On each side of a tracked robot an idle wheel turns on an M10 bolt that sticks out from the frame. The bolt passes through the open gap between two rails, and this part has to hold it there.

Take the middle of the side frame, straight below the upper bolts' midpoint, as zero.
- The rails' flat inner faces run from 13 to 35 mm above zero, where a ledge turns inward, and the same below.
- They have M5 bolt holes at 30 mm to either side, 24 mm up, and at 0, 24 mm down.
- The M10 bolt's axis is 2 mm above zero. It is clamped through the part, with a 20 mm washer on the wheel's side and a 40 mm one inside.

The wheel's centre is 61 mm outside the rails' inner faces. Design for a 300 N knock there, in any direction across the axle. Indoors, two a year.

Three bolts and an axle hole lie in one plane, so a flat laser-cut plate is enough. Its outline is the triangle through the three bolts, grown by 8 mm all round, which also rounds the corners.

Thickness follows from an upward knock. 300 N x 61 mm is 18.3 N m, and bolt rows 48 mm apart turn that into 381 N. From the lower bolt to the edge of the small washer is 16 mm, where the plate is 39 mm wide. In 3 mm that gives 105 MPa; in 2 mm it would reach the 235 MPa yield of S235. So it is 3 mm.

The holes are 5.5 mm for M5 and 10.5 mm for the axle. Paint keeps rust off.

CAD program (build123d, mm):

```python
"""Axle plate. Carries the middle axle across the gap between the rails."""

from build123d import *

CLEAR = {4: 4.5, 5: 5.5, 6: 6.6, 10: 10.5}
frame_bottom, frame_height = 72, 76
frame_mid = frame_bottom + frame_height / 2
bolt_gauge = 14  # holes from the heel of the angle
bolt_row = frame_height / 2 - bolt_gauge
plate_t = 3
axle_plate_pitch, axle_plate_edge = 60, 8
track_t = 9
middle_wheel_d = 206
middle_z = track_t + middle_wheel_d / 2
axle_plate_holes = [(-axle_plate_pitch / 2, bolt_row), (axle_plate_pitch / 2, bolt_row), (0, -bolt_row)]

with BuildPart() as plate:
    with BuildSketch():
        Polygon(*axle_plate_holes[::-1], align=None)
        offset(amount=axle_plate_edge)
        with Locations(axle_plate_holes):
            Circle(CLEAR[5] / 2, mode=Mode.SUBTRACT)
        with Locations((0, middle_z - frame_mid)):
            Circle(CLEAR[10] / 2, mode=Mode.SUBTRACT)
    extrude(amount=plate_t)

result = plate.part
```
